- A welding robot's torch cable, 24 mm thick, leaves the feeder and needs a support before it arches to the wrist.
- Datum: the top of the steel plate under the feeder; x is negative toward the wrist. The cable leaves the feeder at x = −144, 106 mm up, at y = −32.
- Support wanted at about x = −405, 115 to 120 mm up, at the same y. A bought clip does this: it grips an 18 mm tube and holds the cable 38 mm above the tube's axis.
- Fixing: to the plate, which ends at x = −198. A block stands on it from x = −142 backward, and screw heads 10 mm across at x = −186 and −158, y = −8.
- Keep clear: the wrist housing turns about an axis 70 mm below the plate's top. From x = −384 on it sweeps a radius of 80 mm.
- Load from the cable: 50 N in any direction. 400 a year.

A straight tube along the plate would be simplest, but it fails. Its axis would pass √(79² + 32²) = 85 mm from the turning axis, so its underside would be at 76 mm, inside the housing's 80.

The tube therefore gets two bends. It lies on the plate for 30 mm, rises at 28°, and then turns down by 34°, to end with a slight fall toward the wrist. At the clip its axis is 79 mm above the plate, which puts the cable at about 117 mm. Both bends lie in one plane and share a 60 mm radius, so one bending tool makes them.

The clip sets the outside at 18 mm. The cable sits 229 mm beyond the straight foot and 108 mm above the foot's axis, so 50 N has a lever of up to √(229² + 108²) = 253 mm. With a 3 mm wall, that bends the tube with 12,650 / 460 = 27.5 MPa.

S235 tube welds directly to the plate. The foot keeps 6 mm from the block and 10 mm from the screw heads. Rod and plate are coated together after welding.

The part in build123d (millimetres):

```python
"""Support rod. The x axis is the wrist housing's turning axis, 70 mm below the plate's top."""

import math
from types import SimpleNamespace as Sizes
from build123d import *

SADDLE = (-196, -76, 64, 26)  # pad under the plate: from, to, height over the housing's turning axis, half width
FEEDER_PLATE = Sizes(x=(-198, -30), half=48, t=6)
ROD = Sizes(d=18, wall=3, y=-32, start=-148, legs=(30, 130, 62), bends=(28, 34), radius=60, hanger=38)  # support of the torch cable
PLATE_TOP = SADDLE[2] + FEEDER_PLATE.t


def bent_path(start, heading, legs, bends, radius):
    """Straights and arcs in the xz plane; a bend is taken about +y."""
    here, way, edges = Vector(start), Vector(heading), []
    for leg, bend in zip(legs, [*bends, 0]):
        edges.append(Edge.make_line(here, here := here + way * leg))
        if bend:
            centre = here + way.rotate(Axis.Y, math.copysign(90, bend)) * radius
            edges.append(Edge.make_three_point_arc(*(centre + (here - centre).rotate(Axis.Y, bend * k / 2) for k in range(3))))
            here, way = edges[-1] @ 1, way.rotate(Axis.Y, bend)
    return Wire(edges)


ROD_PATH = bent_path((ROD.start, ROD.y, PLATE_TOP + ROD.d / 2), (-1, 0, 0), ROD.legs, (ROD.bends[0], -ROD.bends[1]), ROD.radius)

with BuildPart() as rod:
    with BuildSketch(Plane(ROD_PATH @ 0, z_dir=ROD_PATH % 0)):
        Circle(ROD.d / 2)
        Circle(ROD.d / 2 - ROD.wall, mode=Mode.SUBTRACT)
    sweep(path=ROD_PATH)

result = rod.part
```
